Under a drone's canopy, a flight controller of a few hundred grams is taped to this deck, which spans an open hexagonal well 140 mm across flats. From the well's centre, the hub offers four M3 threads on an 81 mm radius, at 60° and 120° from the right-hand side and opposite; heads of other screws stand up from 100 mm outward. A flanged XT60 socket, 18.6 x 11.4 mm with screws 25 mm apart, looks up through the deck 48 mm behind the centre, and a signal lead rises 48 mm ahead of it. The place is dry but vibrates, and live terminals lie below. The yearly need is 3,000.

A flat plate over live terminals wants a stiff insulator, so it is 2 mm phenolic laminate. Drilling and routing it from sheet needs no mould.

The outline is twelve-sided, 176 mm across flats with 10 mm corner radii. That covers the well, leaves 7 mm from each fixing hole's centre to the edge, and stays clear of the screw heads at 100 mm. The socket's window is 19 x 11.8 mm, 0.4 mm larger than its body, with 2 mm corners that a small cutter can follow. The signal lead comes up through a 30 x 10 mm slot ahead of the controller. Four more slots of that size stand at 44 mm to each side and 24 mm fore and aft.

The part in CadQuery (millimetres):

```python
"""Controller deck."""

from math import cos, radians, sin
import cadquery as cq

M3_CLEAR = 3.4
BOSS_R = 81  # the hub's M3 threads, from the well's centre
SOCKET_W, SOCKET_H, SOCKET_SCREWS = 18.6, 11.4, 25
DECK_APOTHEM, DECK_T, DECK_SOCKET = 88, 2, (0, -48)
DECK_SLOTS = [(x, y) for x in (-44, 44) for y in (-24, 24)] + [(0, 48)]


def polar(r, angle):
    return r * cos(radians(angle)), r * sin(radians(angle))


DECK_SCREWS = [polar(BOSS_R, a) for a in (60, 120, 240, 300)]


def socket_window(w, h, screws):
    """The cut-out and screw holes for a flanged connector."""
    return (
        cq.Workplane("XY")
        .box(w + 0.4, h + 0.4, DECK_T, centered=(True, True, False))
        .edges("|Z")
        .fillet(2)
        .pushPoints([(-screws / 2, 0), (screws / 2, 0)])
        .circle(M3_CLEAR / 2)
        .extrude(DECK_T)
    )


window = socket_window(SOCKET_W, SOCKET_H, SOCKET_SCREWS)
deck = (
    cq.Workplane("XY")
    .polygon(12, 2 * DECK_APOTHEM / cos(radians(15)))
    .extrude(DECK_T)
    .rotate((0, 0, 0), (0, 0, 1), 15)
    .edges("|Z")
    .fillet(10)
    .pushPoints(DECK_SCREWS)
    .circle(M3_CLEAR / 2)
    .cutThruAll()
    .pushPoints(DECK_SLOTS)
    .slot2D(30, 10)
    .cutThruAll()
    .cut(window.translate((*DECK_SOCKET, 0)))
)

result = deck
```
